When an artificial hand snaps shut, a lug strikes a rubber pad, and this part holds that pad; 200 a year are needed. Measure from the middle of the pad's struck face, with x along the blow. The pad is 6 mm high. Its neck is 8.1 mm wide and ends in a head 10.1 mm wide, between x = 9 and x = 12, and at least 7 mm of neck must stay free to squash. The blow peaks at about 650 N along x.

The part stands on a 2.5 mm steel cheek that tools reach from beneath. A rotating hub of 11 mm diameter, centred at x = 25, y = -5, must stay clear, and so must a pulley 8 mm above the cheek and its turning bush, 7 mm in diameter, which reaches down almost to the cheek at x = 7, y = 11. Grease is present.

The blow has to pass from the pad's head into the cheek without the pad creeping out. A T-shaped slot does this: the 10.1 by 3 mm head is pressed from above into a slot 10 mm wide, which grips it, and 1.5 mm lips in front keep it from being drawn forward. Behind the head stands 6.5 mm of solid steel, pressed with 650 / (10 x 6) = 11 MPa.

The block is 11 by 14 mm and 6 mm high, level with the pad. It begins at x = 7.5 and ends at 18.5, 1 mm short of the hub. Its rounded corner clears the pulley's bush by 0.8 mm. Two M3 threads run through the solid part at x = 15.3, 7 mm apart, for screws from beneath. If friction fails, each takes 325 N in shear, about 65 MPa.

It is milled from S355 in one set-up from the top, with corners of 1.5 mm radius, and the holding stock is then faced off. Zinc plating keeps rust out of the slot.

The model, in CadQuery:

```python
"""Stop block. The origin lies on the cheek, 7 mm along the blow from the pad's struck face; z points away from the cheek."""

import cadquery as cq

M3 = 3
STRIKER_FACE = -7
PAD_L = 12
PAD_W = 8
PAD_T = 6
PAD_HEAD = (10, 3)
STOP_FROM, STOP_TO, STOP_W, STOP_CORNER_R = 0.5, 11.5, 14, 1.5
STOP_SCREW_AT = 8.3
STOP_SCREW_SPAN = 7
STOP_SCREWS = [(STOP_SCREW_AT, side * STOP_SCREW_SPAN / 2) for side in (-1, 1)]


def pad():
    """From the striker's face to the head that hangs in the stop block."""
    length = PAD_L - PAD_HEAD[1] / 2
    head = (
        cq.Workplane("XY")
        .center(STRIKER_FACE + length, 0)
        .slot2D(PAD_HEAD[0], PAD_HEAD[1], 90)
        .extrude(PAD_T)
    )
    return (
        cq.Workplane("XY")
        .center(STRIKER_FACE + length / 2, 0)
        .rect(length, PAD_W)
        .extrude(PAD_T)
        .union(head)
    )


block = (
    cq.Workplane("XY")
    .center((STOP_FROM + STOP_TO) / 2, 0)
    .rect(STOP_TO - STOP_FROM, STOP_W)
    .extrude(PAD_T)
    .edges("|Z")
    .fillet(STOP_CORNER_R)
    .cut(pad())
)
screws = cq.Workplane("XY").pushPoints(STOP_SCREWS).circle(M3 / 2).extrude(PAD_T)

result = block.cut(screws)
```
